When a gripper closes on a microplate, the plate's end needs something to rest against, so that it always sits at the same depth. Design that piece.

Zero is the gripper's centre (x, y) and the underside of its body (z, up positive). The body's nose is 30 mm wide and ends at y 18.2. The plate's end wall, of polypropylene, is at y 28.4. The lowest plate has its top at z −0.5, and in the store it slides under a shelf whose edge comes to y 19.5 at z +1.

The body has two M3 threads at x ±6, y 15. An optical sensor, 21 x 11 x 12 mm, hangs from the same two screws below your piece, from y 12 to 23, and looks forward at the plate. The reach drive can push with 22 N. Thirty a year.

The stop has to follow the plate under a shelf, so everything beyond the nose must lie lower than the lowest plate's top. I make it a 4 mm pad under the nose, with a tongue whose upper face drops by 1 mm. At z −1 the tongue goes wherever the plate goes.

The tongue is 3 mm thick and runs 10 mm past the nose to the plate's end wall. At the full 22 N the pressure on the flat of its end is 22 / (26 x 3) = 0.28 MPa. Its 30 mm width gives the plate a broad face to square up on.

It is printed in PA12, which does not scratch the plate and needs no tool. Two 3.4 mm holes let the sensor's own screws clamp it against the body, so it adds no fasteners. It ends at the sensor's rear, y 12, and the sensor looks out below it.

CAD program (OpenSCAD, mm):

```openscad
// Back stop.

$fn = 96;
eps = 0.01;

CLEAR_3 = 3.4;  // ISO 273 medium
PLATE_L = 127.76;
PLATE_STEP = 1.27;
PLATE_TOP_L = PLATE_L - 2 * PLATE_STEP;
GRIP_NOSE_W = 30;
GRIP_NOSE_Y = 18.2;
BACK_STOP_T = 4;
BACK_STOP_DROP = 1;  // its tongue lies lower than the low plate's top, so it goes wherever that plate goes
HELD_Y = 91;
SENSOR_D = 11;
SENSOR_HOLES = [-6, 6];
SENSOR_SCREW_Y = -2.5;
SENSOR_Y = 17.5;  // under the back stop, it sees the end of the plate or lid in the fingers

rear = SENSOR_Y - SENSOR_D / 2;
tip = HELD_Y - PLATE_TOP_L / 2;
corner_r = 2;

module rounded_rectangle(size, r) {
    offset(r = r)
        square([size.x - 2 * r, size.y - 2 * r], center = true);
}

difference() {
    translate([0, (rear + tip) / 2, -BACK_STOP_T])
        linear_extrude(BACK_STOP_T)
            rounded_rectangle([GRIP_NOSE_W, tip - rear], corner_r);

    translate([-GRIP_NOSE_W / 2 - eps, GRIP_NOSE_Y, -BACK_STOP_DROP])
        cube([GRIP_NOSE_W + 2 * eps, tip - GRIP_NOSE_Y + eps, BACK_STOP_DROP + eps]);

    for (x = SENSOR_HOLES)
        translate([x, SENSOR_Y + SENSOR_SCREW_Y, -BACK_STOP_T - eps])
            cylinder(d = CLEAR_3, h = BACK_STOP_T + 2 * eps);
}
```
